A set volume on our pipette must not change if the dial is knocked. We lock it by gripping the volume screw, at any angle, and I'd like you to design the piece that grips.

The screw has a plain stainless barrel, 8.5 mm across, which turns and moves lengthwise when unlocked. Round it is a fixed conical seat, 12.1 mm across at our datum height and narrowing downwards at 25° to the axis, for 2.9 mm. From above, a lock screw with an annular nose, 9 to 11.9 mm across, turns through 60° and comes down 0.25 mm, to end at the datum.

Locked, the barrel must resist 50 N·mm. Unlocked, it must turn easily, so the piece has to let go by itself. The lock is worked many times a day and can't be greased, since grease would spoil the grip. Production is 8,000 pipettes a year.

To hold at any angle the grip must be by friction, so this is a split cone that the lock screw wedges shut. Resisting 50 N·mm on a 4.25 mm radius takes 50 / 4.25 = 12 N round the barrel. At a friction of about 0.2 that means 59 N of squeeze.

The outside matches the 25° seat. The ring is drawn free, as moulded: its bore is 8.6 mm, 0.05 mm clear of the barrel all round, and it is 12.24 mm across the top, with a 1.9 mm slit. Moulded to its wedged size, a bore of 8.46 mm, it would go on hugging the unlocked barrel by 0.02 mm on the radius. Unlocked, it stands 0.07 / tan 25° = 0.15 mm above the datum, 0.1 mm clear of the lifted nose. Coming down, the nose first shuts it on the barrel, then wedges it over the last 0.02 / tan 25° = 0.04 mm of travel, where the seat squeezes it by 0.02 mm on the radius. The barrel also keeps the slit, by then 1.9 - 2π × 0.05 = 1.6 mm, from shutting. The squeezed ring rubs on both barrel and cone, so two friction angles count: at 0.2 they make 2 × 11.3 = 22.6°, just under 25°, and the ring slides back up when the nose lifts. The margin is thin, as above a friction of tan 12.5° = 0.22 it would stick. Release must be tried on dry sample rings; if they stick, the ring, still 25° in the drawing, and its seat need 30°, which lets go up to tan 15° = 0.27. It needs no key: the cone grips it at a larger radius than the barrel does.

It is injection moulded in acetal, which springs open again and doesn't score the barrel. The wall is about 0.8 mm at the narrow end, thin enough to bend.

CAD program (build123d, mm):

```python
"""Clamp ring. Drawn free, and wedged shut on the screw in use; the cone grips it harder than the screw does, so it needs no key."""

from math import radians, tan
from build123d import *

BARREL_D = 8.5
CLAMP_D, CLAMP_H, CLAMP_ANGLE, CLAMP_SLIT = 12.24, 2.1, 25, 1.9
CUT = Mode.SUBTRACT


def spun(*points, mode=Mode.ADD):
    """Revolves an outline of (radius, z) about Z."""
    with BuildSketch(Plane.XZ) as outline:
        with BuildLine():
            Polyline(*points, close=True)
        make_face()
    return revolve(outline.sketch, Axis.Z, mode=mode)


bore = BARREL_D / 2 + 0.05  # clear of the unlocked barrel
with BuildPart() as p:
    spun((bore, 0), (CLAMP_D / 2, 0), (CLAMP_D / 2 - CLAMP_H * tan(radians(CLAMP_ANGLE)), -CLAMP_H), (bore, -CLAMP_H))
    Box(CLAMP_D, CLAMP_SLIT, 2 * CLAMP_H, align=(Align.MIN, Align.CENTER, Align.CENTER), mode=CUT)

result = p.part
```
